The top cover of our cargo drone has a round opening over the avionics. We need the cap that closes it and carries the satellite antenna.

Take the cover's flat top face as height 0. Round the opening stands a collar 8 high. Its outer face starts at radius 491 and leans inward at 35 degrees from the horizontal, with a 15 mm fillet at its foot. The cap is joined to that face and must shed rain there.

The antenna is 252 across, weighs 0.5 kg and has an M16 stem. It needs a level seat and a free view over the rotors, whose blades turn 96 above the flat. Plugs and leads below reach 50 up, out to a radius of 300. The cap stands in full sun. We build 30 aircraft a year and can pay only for simple tooling.

Thirty caps a year and little tooling money point to vacuum forming over one raised tool. I choose ASA because it stands sunlight. The 2.5 mm sheet thins to about 2.25.

The wall starts at the collar's 35 degrees, so the rim lies flat on it with 0.1 mm for glue. The rim stops 2 mm above the cover and so just clears the fillet at the collar's foot. It sheds water outside the joint. Higher up the slope eases to 25 degrees, through a radius of 700. Both slopes let the forming lift off its tool.

The top is 194 above the cover's flat, which puts the antenna's seat 98 above the blades. It is level over a diameter of about 267, enough for the 252 antenna. A 17 mm hole takes the M16 stem. The leads at 50 have ample room at a radius of 300.

The part in build123d (millimetres):

```python
"""Dome."""

import math
from functools import cache
from build123d import *

POST_H = 90
COVER_T = 2.25
COVER_FLAT, DOME_TOP = POST_H + COVER_T, 286  # above the cover's rim
DOME, DOME_RADII = ((495, COVER_FLAT), (335, 205), (160, DOME_TOP)), (700, 120)
DOME_RIM = COVER_FLAT + 2
HANGING = (Align.CENTER, Align.CENTER, Align.MAX)
CUT = Mode.SUBTRACT


def rounded(points, radii):
    """A line through points, with an arc of the given radius at each corner; 0 leaves it sharp."""
    points, edges = [Vector(p) for p in points], []
    last = points[0]
    for before, corner, after, radius in zip(points, points[1:], points[2:], radii):
        back, on = (before - corner).normalized(), (after - corner).normalized()
        half = math.radians(back.get_angle(on)) / 2
        start, end = corner + back * (radius / math.tan(half)), corner + on * (radius / math.tan(half))
        if (start - last).length > 1e-6:
            edges.append(Edge.make_line(last, start))
        if radius:
            edges.append(Edge.make_three_point_arc(start, corner + (back + on).normalized() * (radius / math.sin(half) - radius), end))
        last = end
    return Wire([*edges, Edge.make_line(last, points[-1])])


def outline(points):
    """A face inside corners (x, y) or (x, y, radius); the first one is sharp."""
    flat = [p[:2] for p in points]
    return Face(rounded([*flat, flat[0]], [p[2] if len(p) > 2 else 0 for p in points[1:]]))


def half_section(points):
    """The face that is revolved about z, from (radius, z) or (radius, z, corner radius)."""
    return Plane.XZ * outline(points)


def beside(points, radii, gap):
    """The corners and radii of the line that runs gap to the left."""
    points = [Vector(p) for p in points]
    lefts = [(b - a).normalized().rotate(Axis.Z, 90) for a, b in zip(points, points[1:])]
    moved = [p + (a + b) * (gap / (1 + a.dot(b))) for p, a, b in zip(points, [lefts[0], *lefts], [*lefts, lefts[-1]])]
    return [(p.X, p.Y) for p in moved], [r - gap * math.copysign(1, a.cross(b).Z) for r, a, b in zip(radii, lefts, lefts[1:])]


def holes(d, places, depth):
    """Plain holes, each from its place against that place's +z."""
    with Locations(*places):
        Cylinder(d / 2, depth, align=HANGING, mode=CUT)


def under_line(points, radii, inset, floor):
    """The half section under a line that climbs toward the axis, inset from it and carried down to floor."""
    points, radii = beside(points, radii, inset)
    (r0, z0), (r1, z1) = points[:2]
    return half_section([(0, floor), (r0 + (floor - z0) * (r1 - r0) / (z1 - z0), floor), *[(*p, r) for p, r in zip(points[1:], radii)], points[-1]])


def dome_body(inset, skirt=0):
    return Solid.revolve(under_line([*DOME, (0, DOME_TOP)], DOME_RADII, inset, DOME_RIM - skirt), 360, Axis.Z)


ANTENNA_HOLE = 17


@cache
def make_dome():
    with BuildPart() as dome:
        add(dome_body(0))
        add(dome_body(COVER_T, 5), mode=CUT)
        holes(ANTENNA_HOLE, [Pos(0, 0, DOME_TOP)], 2 * COVER_T)
    return dome.part


result = make_dome()
```
